Joins a motor's outer rotor, the wheel's rim and the axle, so that all three turn as one.

- Datum: the axle's flange face; distances inboard, mm.
- Axle: Ø35 flange, Ø11.98 pilot standing 3.5 outward, three M4 threads on Ø26.
- Rotor: steel ring, Ø90 outside, from 3 to 18, to be bonded in. It must run true: the air gap to the stator is about half a millimetre.
- Windings, fixed: up to 2.5 from the datum.
- Sensor board, fixed: Ø92, face at 19.4.
- Rim: slips over from outside with a 95.4 bore; three M3 screws on Ø75 hold it against the outer face.
- Loads: 3.5 N m; 250 N from the tyre, centred at 6.
- Up to 273 rpm, indoors; the motor warms up.
- Yearly need: 10.

A half-millimetre air gap leaves little for run-out, so bore, pilot and outside are turned in one chucking, from 6061-T6.

The rotor's bore is 90.1 mm, which leaves 0.05 mm all round for glue. The bond works lightly: 3.5 N m is 78 N at the ring, over some 4,200 mm². A step to 85 mm stops the ring at the right depth.

The wall outside it is 2.45 mm and the outside 95 mm, just inside the rim. The bell's wall ends 18.5 mm inboard of the flange, 0.9 mm short of the sensor board.

The floor is 4 mm thick. That is enough to sink the M4 heads flush and to cut M3 threads for the rim's screws. A 12 mm bore centres it on the axle's pilot.

Three curved slots and nine small holes through the floor open the motor to the air.

CAD program (OpenSCAD, mm):

```openscad
// Rotor bell. Z runs outward along the axle, whose flange face, the brief's datum, lies at Z = 173.

$fn = 96;
eps = 0.01;

function polar(radius, angle, about = [0, 0]) = about + radius * [cos(angle), sin(angle)];

CLEAR = 4.5;  // clearance hole for M4
LEAD_IN = 0.5;
SUNK_HEAD = 2.24;  // ISO 10642 head, in diameters
ROTOR_D = 90;
ROTOR_W = [155, 170];
BELL_D = 95;
BELL_W = [154.5, 177];
BELL_WALL = 4;
BELL_STEP = 85;
BELL_PILOT = 12;  // bores for the axle and, with room for glue, the rotor
ROTOR_BOND = ROTOR_D + 0.1;
BELL_SLOT = [21, 36, 3];  // radius, degrees, width
BELL_HOLES_3 = [for (k = [0:2]) polar(28, 60 + 120 * k)];
BELL_HOLES_2 = [for (k = [0:2], j = [0:1]) polar(36, 40 + 120 * k + 40 * j)];
AXLE_SCREWS = [for (k = [0:2]) polar(13, 60 + 120 * k)];
RIM_SCREWS = [for (k = [0:2]) polar(37.5, 120 * k)];

w0 = BELL_W[0];
w1 = BELL_W[1];
floor_w = w1 - BELL_WALL;

// Round holes that run outward.
module holes(places, w0, w1, d) {
    for (p = places)
        translate([p[0], p[1], w0 - eps])
            cylinder(d = d, h = w1 - w0 + 2 * eps);
}

// A profile of [diameter, height] turned about Z.
module turned(profile) {
    rotate_extrude()
        polygon([for (p = profile) [p[0] / 2, p[1]]]);
}

// A flat-bottomed bore with a lead-in, from a face at Z = 0 upward.
module seat(d, depth, lead = LEAD_IN) {
    turned([[0, -eps], [d + 2 * lead, -eps], [d + 2 * lead, 0], [d, lead],
            [d, depth + eps], [0, depth + eps]]);
}

// For an ISO 10642 screw, from outboard.
module countersink(size, hole, depth) {
    head = SUNK_HEAD * size;
    cone = 0.62 * size * (head - hole) / (head - size);
    mirror([0, 0, 1])
        turned([[0, -eps], [head, -eps], [head, 0], [hole, cone],
                [hole, depth + eps], [0, depth + eps]]);
}

// Points along an arc, without its last one.
function arc(r, from, to, about = [0, 0], steps = 48) =
    [for (i = [0:steps - 1]) polar(r, from + (to - from) * i / steps, about)];

// A round-ended slot along an arc, centred on +X.
module slot_arc(radius, angle, wide) {
    a = angle / 2;
    r = wide / 2;
    polygon(concat(
        arc(radius + r, -a, a),
        arc(r, a, a + 180, polar(radius, a)),
        arc(radius - r, a, -a),
        arc(r, 180 - a, 360 - a, polar(radius, -a))
    ));
}

difference() {
    turned([[0, w1], [BELL_D - 1, w1], [BELL_D, w1 - LEAD_IN], [BELL_D, w0],
            [ROTOR_BOND + 1, w0], [ROTOR_BOND, w0 + LEAD_IN], [ROTOR_BOND, ROTOR_W[1]],
            [BELL_STEP, ROTOR_W[1]], [BELL_STEP, floor_w], [0, floor_w]], $fn = 288);

    translate([0, 0, floor_w])
        seat(BELL_PILOT, BELL_WALL);

    for (k = [0:2])
        translate([0, 0, floor_w - eps])
            rotate(120 * k)
                linear_extrude(height = BELL_WALL + 2 * eps)
                    slot_arc(BELL_SLOT[0], BELL_SLOT[1], BELL_SLOT[2]);

    holes(BELL_HOLES_3, floor_w, w1, 3);
    holes(BELL_HOLES_2, floor_w, w1, 2);
    holes(RIM_SCREWS, floor_w, w1, 3);

    for (screw = AXLE_SCREWS)
        translate([screw[0], screw[1], w1])
            countersink(4, CLEAR, BELL_WALL);
}
```
